Close the open side of a robot's hollow forearm, and make it a stiff box against 4.5 Nm of twist from the wrist. Origin: elbow axis (z) crossing the wrist axis (x). The forearm's rim lies at z -20 and its end block starts at x 230. The outline to match is, as x, y, corner radius: (-30,30,29), (-30,-30,29), (116,-34,6), (124,-48,6), (214,-48,14), (244,-29,5), (244,27,5), (120,27,6), (113,23,6), (34,23,20), (8,30,29). M3 threads lie at (32,-26.3), (32,18.7), (124,21.5), (120.5,-30), (224.5,22.8) and (224,-36.5). A screwed cap, M36 x 1.5, seats at z -28 on the elbow axis. A 42 mm gear turns on the wrist axis from x 206.5 to 213.5. Rain, mud; 150 a year.

The gear reaches z -21, 1 mm past the rim, so a flat plate won't do. I mill a shallow tray from 6061, 8 mm deep, which also brings the outside to the cap's seat at z -28.

Its inside is hollowed by 5.5 mm, leaving a 2.5 mm skin. That clears the gear by 4.5 mm and saves about 0.16 kg at the end of a lever. Full depth remains round the elbow for the M36 thread, at the six screws, and along a rim of about 2.5 mm that carries liquid gasket.

The screws pull the rim down all round, so forearm and cover twist as one closed box. Their heads lie in 6 mm counterbores with 4 mm of metal beneath, and nothing sticks out to catch. The cover ends at x 229.8, 0.2 mm short of the end block, and its outer edges are rounded by 4 mm.

CAD program (FreeCAD, mm):

```python
"""Forearm cover."""

import math
import FreeCAD as App
import Part
from FreeCAD import Vector

CLEAR = {2: 2.4, 2.5: 2.9, 3: 3.4, 4: 4.5, 5: 5.5}
WALL = 2.5
DEEP_POCKET_R = 5.3
EDGE_R = 4
FOREARM_HALF = 28
FOREARM_RIM = -20
FOREARM_END = 244
FOREARM_TOP = 27
FOREARM_WAIST = 23
FOREARM = [(-30, 30, 29), (-30, -30, 29), (116, -34, 6), (124, -48, 6), (214, -48, 14), (FOREARM_END, -29, 5), (FOREARM_END, FOREARM_TOP, 5),
           (120, FOREARM_TOP, 6), (113, FOREARM_WAIST, 6), (34, FOREARM_WAIST, 20), (8, 30, 29)]
FOREARM_SEAM = 230
FOREARM_SCREWS = [(32, -26.3), (32, 18.7), (124, 21.5), (120.5, -30), (224.5, 22.8), (224, -36.5)]


def corners(points):
    """The lines and arcs of an outline; the third number rounds a corner."""
    nodes = []
    for k, (x, y, r) in enumerate(points):
        p = Vector(x, y, 0)
        a, b = [(Vector(points[i % len(points)][0], points[i % len(points)][1], 0) - p).normalize() for i in (k - 1, k + 1)]
        half = math.acos(a.dot(b)) / 2
        back = r / math.tan(half)
        middle = p + (a + b).normalize() * (r / math.sin(half) - r)
        nodes.append((p + a * back, middle, p + b * back))
    path = []
    for k, (start, middle, end) in enumerate(nodes):
        path.append(Part.Arc(start, middle, end).toShape())
        onward = nodes[(k + 1) % len(nodes)][0]
        if (onward - end).Length > 1e-6:
            path.append(Part.makeLine(end, onward))
    return path


def pad(points, z0, z1):
    face = Part.Face(Part.Wire(corners(points)))
    face.translate(Vector(0, 0, z0))
    return face.extrude(Vector(0, 0, z1 - z0))


def cover_holes(points, rim, way):
    """Counterbored holes for M3 cap screws in a cover 8 thick."""
    holes = []
    for diameter, start in ((CLEAR[3], 0), (6, 4)):
        z0, z1 = sorted((rim + way * start, rim + way * 8))
        holes += [Part.makeCylinder(diameter / 2, z1 - z0, Vector(x, y, z0)) for x, y in points]
    return holes


def forearm_skin():
    skin = pad(FOREARM, -FOREARM_HALF, FOREARM_RIM)
    return skin.makeFillet(EDGE_R, [e for e in skin.Edges if abs(e.CenterOfMass.z + FOREARM_HALF) < 1e-3])


def forearm_room():
    r, top = DEEP_POCKET_R, FOREARM_TOP - WALL
    return pad([(38, 20.5, r), (38, -29, r), (111, -31, r), (117, -25, 2), (125.5, -25, 2), (125.5, -45.5, r), (213, -45.5, r), (220, -41.3, r),
                (220, -32, 2), (226, -28, r), (226, 19.8, r), (219.5, 19.8, 2), (216, top, r), (144, top, r), (139, 14, 2),
                (120, 14, 2), (115, 20.5, r)], WALL - FOREARM_HALF, FOREARM_RIM)


cover = forearm_skin()
cover = cover.cut(Part.makeBox(20, 100, 20, Vector(FOREARM_SEAM - 0.2, -60, -FOREARM_HALF - 5)))
cover = cover.cut(forearm_room())
cover = cover.cut(Part.makeCylinder(18, FOREARM_RIM + FOREARM_HALF, Vector(0, 0, -FOREARM_HALF)))  # M36 x 1.5 for the elbow cap
for hole in cover_holes(FOREARM_SCREWS, FOREARM_RIM, -1):
    cover = cover.cut(hole)

result = cover
Part.show(result)
```
